Two steel gears of a micro servo turn freely on this upright axle, one above the other. Heights are from the floor of its lower seat, a 1.39 mm hole in glass-filled nylon that is 2.5 mm deep with a 0.3 mm lead-in. The gears have 1.42 mm bores and fill the space from 2.5 to 11.15 mm. The upper seat is a 1.42 mm socket in the top case, from 11.3 to 13.15 mm, also with a 0.3 mm lead-in. The gears and then the top case are lowered over the axle's free end. At stall the teeth push sideways with 69 N at a height of 7.75 mm. Production takes 100,000 a year.

Bending and wear decide the material. Between the full-size parts of its seats the pin spans 9.4 mm, and 69 N at 7.75 mm gives a moment of about 157 N mm. On a 1.4 mm pin that is about 580 MPa. Hardened 100Cr6 carries this well and gives the greased gears a hard surface to run on.

The pin is cut and pointed on a header, hardened, then ground to size. One plain diameter serves all three fits: 0.01 mm of press in the lower hole, and 0.02 mm of play in the gears and the upper socket.

A length of 13 mm leaves 0.15 mm above the tip, so the case closes on its seam and not on the pin. The lower end has a 0.1 mm chamfer to start the press fit. The upper end has 0.3 mm, to lead in the gears and the case.

CAD program (CadQuery, mm):

```python
"""Gear pin."""

import cadquery as cq

LEAD_IN = 0.3
GEAR_PIN_D = 1.4
GEAR_PIN_L = 13
BREAK = 0.1  # chamfer on small steel edges

result = (
    cq.Workplane("XY")
    .circle(GEAR_PIN_D / 2)
    .extrude(GEAR_PIN_L)
    .faces("<Z")
    .edges()
    .chamfer(BREAK)
    .faces(">Z")
    .edges()
    .chamfer(LEAD_IN)
)
```
